At the rear of a pneumatic swivel unit, each of two air pistons needs a renewable bore, so 3,000 of these are wanted a year. Measured along the piston axis from the pinion axis, the housing offers an M24 × 1 thread from 11.2 to 26 mm, a Ø25 seat to 42.3 and a Ø25.7 mouth beyond, where 8 bar air arrives round the part at 44 and a cover's spigot closes the bore at 48.6. The Ø19.6 piston's lip seal, for a 20 mm bore, sweeps from 11.8 to 46.8 mm, and a magnet on the piston must trip switches outside the housing.

Steel would shield the magnet from the switches, so the sleeve is phosphor bronze, which also suits a sliding piston. It is turned from tube in one chucking, and its Ø20 bore is fine-bored for the lip seal.

The sleeve runs from 9.5 to 48.4 mm. It screws in until its shoulder meets the housing at 26 mm, and one O-ring seals it in the Ø25 seat. Outside that seal the body narrows to a Ø23 waist, so air can flow all round it.

Four slots, 4 mm wide and 1.5 mm deep, cut the outer end. They take a spanner and let the air into the bore. They start at 46.9 mm, just beyond the end of the seal's sweep, so the lip never crosses an edge. The inner mouth opens at about 30° to lead the piston seal in.

The model, in CadQuery:

```python
"""Guide sleeve."""

import cadquery as cq

SLIP = 0.04  # what a spigot is under its bore
SEAL_GROOVE_W, SEAL_GROOVE_H = 2, 1.2  # for a 1.5 cord at rest
SEAT_D, SEAT_END = 25, 26  # sleeve seats; lengths along the bores count from the swivel axis
SLEEVE_THREAD_D = 24
PISTON_BORE = 20
SLEEVE_START, SLEEVE_NOSE_D, SLEEVE_THREAD_START, SLEEVE_THREAD_END, SLEEVE_RELIEF_D = 9.5, 21.6, 13, 23.5, 22.6
SLEEVE_D = SEAT_D - SLIP
SLEEVE_SEAL_AT = 37.5
SLEEVE_GROOVE_D = SEAT_D - 2 * SEAL_GROOVE_H
WAIST_D = 23
WAIST_START = 41
GUIDE_END, GUIDE_SLOT_W, GUIDE_SLOT_H, GUIDE_SLOTS = 48.4, 4, 1.5, 4  # spanner slots, which also let the air in


def half_section(points):
    """The sketch of a turned shape, from its (diameter, z) corners."""
    return cq.Workplane("XZ").polyline([(d / 2, z) for d, z in points]).close()


def groove(d, floor_d, start, width):
    """The four corners of a turned groove."""
    return [(d, start), (floor_d, start), (floor_d, start + width), (d, start + width)]


def sleeve_outline(shoulder):
    """The sleeve's (diameter, z) corners from the inner end to the waist, with its shoulder at the given z."""
    return [(SLEEVE_NOSE_D, SLEEVE_START), (SLEEVE_NOSE_D, SLEEVE_THREAD_START), (SLEEVE_RELIEF_D, SLEEVE_THREAD_START),
            (SLEEVE_THREAD_D, SLEEVE_THREAD_START + 0.7), (SLEEVE_THREAD_D, SLEEVE_THREAD_END),
            (SLEEVE_RELIEF_D, SLEEVE_THREAD_END), (SLEEVE_RELIEF_D, shoulder), (SLEEVE_D, shoulder),
            *groove(SLEEVE_D, SLEEVE_GROOVE_D, SLEEVE_SEAL_AT, SEAL_GROOVE_W), (SLEEVE_D, WAIST_START), (WAIST_D, WAIST_START)]


SLEEVE_MOUTH = [(PISTON_BORE, SLEEVE_START + 0.7), (PISTON_BORE + 0.8, SLEEVE_START)]  # 30 degrees, for the piston seal
GUIDE_OUTLINE = sleeve_outline(SEAT_END) + [(WAIST_D, GUIDE_END)]

sleeve = half_section(GUIDE_OUTLINE + [(PISTON_BORE, GUIDE_END)] + SLEEVE_MOUTH).revolve(360, (0, 0, 0), (0, 1, 0))
slots = (
    cq.Workplane("XY", origin=(0, 0, GUIDE_END))
    .polarArray(PISTON_BORE / 2, 0, 360, GUIDE_SLOTS)
    .rect(SEAT_D - WAIST_D + GUIDE_SLOT_W, GUIDE_SLOT_W)
    .extrude(-GUIDE_SLOT_H)
)

result = sleeve.cut(slots)
```
